- Closes the pumping line of an electron microscope by moving 80 mm down onto a flat seat.
- Datum: valve axis, and the seat face at height 0.
- Seat: a flat ring from 90 to 110 mm diameter, at the foot of a 110 mm bore.
- Driven from above by a 16 mm rod whose shoulder stands at 24 mm when shut, with an M10 thread 10 mm long below it.
- Open, the lid is 33 mm above the disc's lower face.
- Push from the rod: up to 1 kN. Air may stand on the upper side with vacuum below.
- The seal must stay with the disc each time it lifts.
- High vacuum, no lubricant on the seat; 60 a year.

The seal leaves its seat at every stroke, so a plain groove could drop it. A dovetail holds it: 2.9 mm at the mouth, 6 mm at the floor and 2.7 mm deep, for a 3.55 mm cord. The cord is wider than the mouth and snaps in; a 6.5 mm hole lets a tool lever it out. Fully home it is squeezed 24%. The mean diameter of 96 mm puts it on the seat's land.

The disc is turned from 304, with the dovetail cut on the mill. At 107 mm it clears the bore by 1.5 mm.

Air adds 0.101 × π × 48² = 0.73 kN, in the closing direction. An 8 mm plate, supported at the ring, sees 1.24 × 0.101 × (48/8)² = 4.5 MPa from it, and about 19 MPa from the rod. A 30 mm hub rises to 24 mm to meet the shoulder, with a blind M10 hole that leaves the vacuum wall whole.

CAD program (build123d, mm):

```python
"""Main valve disc."""

from math import dist, radians, tan
from typing import NamedTuple
from build123d import *

UP = (0, 0, 1)
DOWN = (0, 0, -1)
RIGHT = (1, 0, 0)
ORIGIN = (0, 0, 0)
HOME = Location()
ADD, CUT = Mode.ADD, Mode.SUBTRACT
DOVETAIL_FLOOR, DOVETAIL_ANGLE, DROP_IN = 6, 60, 6.5
LEAD_IN = 0.5


class Cord(NamedTuple):
    """The cord of an FKM face seal and its groove: squeezed 23 to 24% to a metal stop."""
    d: float
    width: float
    depth: float


CORD, HEAVY_CORD = Cord(3, 3.9, 2.3), Cord(3.55, 4.6, 2.7)


def facing(way, point=ORIGIN):
    """A place whose z axis points that way; its x axis is level."""
    across = Vector(UP).cross(Vector(way))
    return Plane(point, across if across.length > 1e-6 else RIGHT, way).location


DUCT_SEAL = 96
STANDING = (Align.CENTER, Align.CENTER, Align.MIN)


def outline(points):
    """A closed sketch through (u, v) or (u, v, corner radius)."""
    corners = [p[:2] for p in points]
    area = sum(a[0] * b[1] - a[1] * b[0] for a, b in zip(corners, corners[1:] + corners[:1]))
    with BuildSketch() as sketch:
        Polygon(*(corners if area > 0 else corners[::-1]), align=None)
        for radius in sorted({p[2] for p in points if len(p) > 2 and p[2]}):
            fillet([v for v in sketch.vertices() if any(p[2:] == (radius,) and dist(p[:2], (v.X, v.Y)) < 1e-4 for p in points)], radius)
    return sketch.sketch


def boss(d, span, *places, mode=ADD):
    """A cylinder at each place, over span along its z."""
    with Locations(*[place * Pos(0, 0, min(span)) for place in places or [HOME]]):
        Cylinder(d / 2, abs(span[1] - span[0]), align=STANDING, mode=mode)


def bore(d, span, *places):
    boss(d, span, *places, mode=CUT)


def revolved(points, mode=ADD, seat=HOME):
    """A closed profile of (radius, z) or (radius, z, corner radius), turned about z."""
    revolve(seat * Plane.XZ.location * outline(points), Axis.Z.located(seat), mode=mode)


def turned(start, *steps, lead=(0, 0), mode=ADD, seat=HOME):
    """A stepped round from z = start: each step is (diameter, to z), or (diameter, end diameter, to z) for a cone; lead chamfers its two ends."""
    points, z = [(0, start)], start
    for step in steps:
        points += [p for p in ((step[0] / 2, z), (step[-2] / 2, step[-1])) if p != points[-1]]
        z = step[-1]
    flare = 1 if mode == CUT else -1
    if lead[0]:
        points[1:2] = [(points[1][0] + flare * lead[0], start), (points[1][0], start + lead[0])]
    if lead[1]:
        points[-1:] = [(points[-1][0], z - lead[1]), (points[-1][0] + flare * lead[1], z)]
    revolved(points + [(0, z)], mode, seat)


def groove_section(cord, dovetail):
    mouth, floor = (DOVETAIL_FLOOR - 2 * cord.depth / tan(radians(DOVETAIL_ANGLE)), DOVETAIL_FLOOR) if dovetail else (cord.width, cord.width)
    return [(-mouth / 2, 0), (mouth / 2, 0), (floor / 2, -cord.depth), (-floor / 2, -cord.depth)]


def seal_groove(d, seat, cord=CORD, dovetail=False):
    """A face groove of mean diameter d under the seat."""
    revolved([(d / 2 + x, z) for x, z in groove_section(cord, dovetail)], CUT, seat)
    if dovetail:
        bore(DROP_IN, (-cord.depth, 0), seat * Pos(0, d / 2))


with BuildPart() as part:
    turned(0, (107, 8), (30, 24), lead=(LEAD_IN, LEAD_IN))
    seal_groove(DUCT_SEAL, facing(DOWN), HEAVY_CORD, dovetail=True)
    bore(10, (10, 24))

result = part.part
```
